Pressed by one finger, this bar releases the lid of a bench centrifuge by moving a latch 3 mm rearward against up to 5 N. It works in a 29.9 x 6.5 mm opening, centred 22 mm over the bench in a curved front wall 2.2 mm thick whose outside is 81.4 mm from the rotor axis, and must be fitted from the front without tools yet come away upward with the housing. Inside, the latch's front face stands 69.5 mm forward of the axis at rest, with two guide tongues, 5 wide and 2.9 high, that reach to 77 forward at 7 mm to each side of the middle. Expect gloves, ethanol wipes and 20,000 pieces a year.

Snap arms this short need a tough plastic, so the button is moulded in polycarbonate. It is a hollow bar, 29.4 x 6 mm, with 1.3 mm side walls and a middle rib, open at the back where it bears on the latch.

The front is curved to a 50 mm radius and stands 3.1 mm proud in the middle, so a full 3 mm press brings it about flush. It has a small dimple.

Each end wall carries an arm 6.4 mm long with a 0.8 mm barb that catches behind the housing's wall. To enter, the barb bends in by 0.8 - 0.25 = 0.55 mm, 5.8 mm from the arm's root. That is a strain of 1.5 x 1.3 x 0.55 / 5.8² = 3.2%, which polycarbonate takes once or a few times.

The pockets round the latch's tongues are open below, so the button lifts off them with the housing. A slide in the mould forms each arm.

CAD program (CadQuery, mm):

```python
"""Button."""

import cadquery as cq

FINE_DRAFT = 0.6
BUTTON = (29.4, 6)
BUTTON_Z = 22
BUTTON_Y = -84.5
BUTTON_R = 50
BUTTON_WALL = 1.3
DIMPLE_D = 3
LATCH_Y = -69.5
TONGUE, TONGUE_X = (5, 8, 2.9), 7  # on the latch, to guide the button
ARM_Y, ARM_L, ARM_H, ARM_BARB, SLIT = -77.6, 6.4, 1.5, 0.8, 1  # the button's snap arms, behind the housing's front wall
BUTTON_X = BUTTON[0] / 2


def button_pockets():
    width = (BUTTON[0] - 2 * BUTTON_WALL + 0.1 - 1.1) / 2
    pockets = (
        cq.Workplane("XZ", origin=(0, LATCH_Y, BUTTON_Z))
        .rarray(width + 1.1, 1, 2, 1)
        .rect(width, BUTTON[1] - 2 * BUTTON_WALL + 0.1)
        .extrude(14, taper=FINE_DRAFT)
    )
    front = cq.Workplane("XY", origin=(0, BUTTON_Y + BUTTON_R, BUTTON_Z)).cylinder(10, BUTTON_R - 1.6)
    # Open under the latch's tongues, so that the button lifts off them with the housing
    height = BUTTON[1] / 2 + 1
    openings = (
        cq.Workplane("XZ", origin=(0, LATCH_Y, BUTTON_Z - height / 2))
        .rarray(2 * TONGUE_X, 1, 2, 1)
        .rect(TONGUE[0] + 1, height)
        .extrude(TONGUE[1], taper=FINE_DRAFT)
    )
    return pockets.intersect(front).union(openings)


outline = cq.Sketch().rect(BUTTON[0] + 0.1, BUTTON[1] + 0.1).vertices().fillet(1.4)
button = (
    cq.Workplane("XZ", origin=(0, LATCH_Y, BUTTON_Z))
    .placeSketch(outline)
    .extrude(16, taper=FINE_DRAFT)
    .intersect(cq.Workplane("XY", origin=(0, BUTTON_Y + BUTTON_R, BUTTON_Z)).cylinder(10, BUTTON_R))
    .faces("<Y")
    .edges()
    .fillet(0.6)
)
dimple = (
    cq.Workplane("XZ", origin=(0, BUTTON_Y + 0.2, BUTTON_Z + 0.4))
    .circle(DIMPLE_D / 2)
    .extrude(1, taper=-30)
)

# A snap arm in each end wall
slits = (
    cq.Workplane("XY", origin=(0, ARM_Y + (ARM_L - SLIT) / 2, BUTTON_Z))
    .rarray(BUTTON[0], 1, 2, 1)
    .box(4, ARM_L + SLIT, ARM_H + 2 * SLIT)
)
arms = (
    cq.Workplane("XY")
    .polyline([(-2, 0), (ARM_BARB, 0), (ARM_BARB, 0.6), (0, 4), (0, ARM_L), (-2, ARM_L)])
    .close()
    .extrude(ARM_H / 2, both=True)
    .translate((BUTTON_X, ARM_Y, BUTTON_Z))
    .mirror("YZ", union=True)
)

result = button.cut(dimple).cut(slits).union(arms).cut(button_pockets())
```
